A small vertical slide is pushed down 12 mm by a roller and lifted again by a spring. This part passes both forces to the slide. Heights are from the slide's top face when raised. The slide has an M3 thread there, 7.5 mm deep. A fixed stop bar lies from 0 to 7 mm, with a 4.6 mm hole on the axis. The spring stands on that bar, 8 mm outside and 6.6 inside, and must be 26 mm long when the slide is up; it pushes with 6 to 11 N. The roller, 10 mm in diameter and 4 wide, has its underside at 36 mm. As it swings, its contact wanders 3 mm to either side of the axis. A stalled motor can press with 44 N. Neighbouring slides are 24 mm away. Four per machine make 1,200 a year, running many thousand strokes a day.

The part is a headed rod that runs through the spring. The shank is 4 mm, with 0.3 mm all round in the stop bar's hole and 1.3 mm inside the spring. It is 36 mm long overall above the slide. The head takes the top 3 mm, so its underside is at 33 mm and the spring gets its 26.

The head is 11 mm across, with flats 9 apart for a spanner. Even over the flats it reaches 4.5 mm from the axis, so the roller's 3 mm of wander stays on it, and it covers the 8 mm spring.

A stalled push of 44 N at 3 mm bends the rod with 132 N mm. That is 21 MPa in the shank. If the 2.2 mm thread undercut carried it all, it would see about 140 MPa with the direct load, still below the yield of stainless 303. The rod is turned and threaded in one chucking, which keeps thread and shank in line.

The part in CadQuery (millimetres):

```python
"""Push rod. The rocker's roller bears on its head, the return spring under it.

Drawn upside down: z = 0 is the slide's top face, and z runs down into the slide, so the head lies at -33 to -36.
STOP_BAR_Z and ROCKER_Z (the roller's axis) are heights upward from a level 43 below that face.
"""

import cadquery as cq

SIDES = (-1, 1)
PUSH_D = 4
PUSH_HEAD = (11, 3, 9)
STOP_BAR_Z = (43, 50)
ROCKER_Z = 84
ROLLER_D = 10

PUSH_L = ROCKER_Z - ROLLER_D / 2 - STOP_BAR_Z[0]
PUSH_ROD = [(0, 6), (1.1, 6), (1.5, 5.6), (1.5, 1.5), (1.1, 1.5), (1.1, 0), (PUSH_D / 2, 0), (PUSH_D / 2, PUSH_HEAD[1] - PUSH_L),
            (PUSH_HEAD[0] / 2, PUSH_HEAD[1] - PUSH_L), (PUSH_HEAD[0] / 2, -PUSH_L), (0, -PUSH_L)]

d, height, across = PUSH_HEAD

flats = (
    cq.Workplane("XY", origin=(0, 0, -PUSH_L))
    .pushPoints([(s * (across + d) / 2, 0) for s in SIDES])
    .rect(d, d)
    .extrude(height)
)

result = (
    cq.Workplane("XZ")
    .polyline(PUSH_ROD)
    .close()
    .revolve(360, (0, 0, 0), (0, 1, 0))
    .cut(flats)
)
```
